- The metal core of a prosthetic fingertip.
- Datum: end-joint axis; X to the tip, Y to the back.
- Turns on a 2.5 mm pin through a bronze bush, 3.5 mm outside and 4.8 mm long, between cheeks 5.2 mm apart.
- A coupler 1.5 mm thick, with eyes of R2.2, bends it from a 2.5 mm pin at (-6.9, 4.5).
- A printed fingertip slides on from the front and is held by one M2 screw along X. It must not turn.
- Loads: 98 N sideways at X = 11.4; 30 N pinch, 250,000 times.
- Outdoors and rinsed.
- 800 a year, and every gram at the tip is felt.

The sideways push is what could break this link. At the joint it makes 98 x 11.4 = 1,120 N mm. The eye is 5 mm wide and at least 5.4 mm high, less the 3.5 mm bush and its lead-ins, which leaves 7.7 mm³ of section modulus and about 145 MPa. Aluminium 7075-T6 carries that easily and saves weight. It is milled from both sides, tapped in a jig and hard anodised with both cross bores and the thread plugged: a coat 0.03 mm thick would narrow a bore by as much, and the coupler's pin has only 0.01 mm of press. What was plugged stays bare, and would corrode against wet bronze or steel, so bush and pin are set in retaining compound and the screw in thread lock.

Forward of the eye runs a rectangular spigot, 5 x 5.4 mm, ending at X = 11.4. Its flat sides stop the fingertip from turning, so one screw is enough. The M2 thread is 5.5 mm deep in its end.

Behind the eye a horn rises to the coupler's pin. It is slotted 1.7 mm wide for the coupler, and the slot stops at X = -4.3, which leaves the coupler's eye 0.4 mm of room.

The part in CadQuery (millimetres):

```python
"""Tip link."""

import math
import cadquery as cq


def turn(degrees):
    return complex(math.cos(math.radians(degrees)), math.sin(math.radians(degrees)))


def angle(p):
    return math.degrees(math.atan2(p.imag, p.real))


def xy(p):
    return p.real, p.imag


D_ON_TIP = -6.9 + 4.5j
LINK_PIN = 2.5
LEAD_IN = 0.25
LINK_SEAT = LINK_PIN - 0.005
LINK_BUSH = 3.5
BUSH_LEAD_IN = 0.2
LINK_HALF = 2.5
M2 = 2
M2_CORE = 1.6
COUPLER_SLOT = 1.7
EYE_R = 2.7
SMALL_EYE_R = 2.4
SPIGOT_L, HORN_SLOT_END, TIP_THREAD_L, TIP_DRILL_L = 11.4, -4.3, 5.5, 7.2


def belt(*wheels):
    """The outline of a belt run anticlockwise round (centre, radius); a negative radius is a hollow, 0 a corner."""
    ways = [turn(angle(q - p) + math.degrees(math.asin((r - s) / abs(q - p)))) for (p, r), (q, s) in zip(wheels, wheels[1:] + wheels[:1])]
    first, first_r = wheels[0]
    outline = cq.Workplane("XY").moveTo(*xy(first - 1j * first_r * ways[-1]))
    for k, (centre, r) in enumerate(wheels):
        before, after, (onward, s) = ways[k - 1], ways[k], wheels[(k + 1) % len(wheels)]
        start, end = centre - 1j * r * before, centre - 1j * r * after
        if abs(end - start) > 1e-6:
            sweep = math.copysign((math.copysign(1, r) * angle(after / before)) % 360, r)
            outline = outline.threePointArc(xy(centre + (start - centre) * turn(sweep / 2)), xy(end))
        outline = outline.lineTo(*xy(onward - 1j * s * after))
    return outline.close()


def pin_hole(at, d, half, mouth=LEAD_IN):
    """A reamed cross hole with a lead-in at both mouths."""
    r, far = d / 2, half + 0.8
    side = [(0, -far), (r + mouth + 0.8, -far), (r, mouth - half), (r, half - mouth), (r + mouth + 0.8, far), (0, far)]
    return cq.Workplane("XZ", origin=(at.real, at.imag, 0)).polyline(side).close().revolve(360, (0, 0), (0, 1))


def tip_link_outline():
    r = 0.4
    return belt((0j, EYE_R), (complex(SPIGOT_L - r, r - EYE_R), r), (complex(SPIGOT_L - r, EYE_R - r), r), (complex(1.4, EYE_R + 2.2), -2.2), (D_ON_TIP, SMALL_EYE_R))


spigot_end = cq.Workplane("YZ", origin=(SPIGOT_L, 0, 0))

link = (
    tip_link_outline()
    .extrude(LINK_HALF, both=True)
    .cut(cq.Workplane("XY").box(8, 14, COUPLER_SLOT).translate((HORN_SLOT_END - 4, D_ON_TIP.imag, 0)))
    .cut(pin_hole(0j, LINK_BUSH, LINK_HALF, BUSH_LEAD_IN))
    .cut(pin_hole(D_ON_TIP, LINK_SEAT, LINK_HALF))
    .cut(spigot_end.circle(M2 / 2).extrude(-TIP_THREAD_L))  # M2
    .cut(spigot_end.circle(M2_CORE / 2).extrude(-TIP_DRILL_L))
)

result = link
```
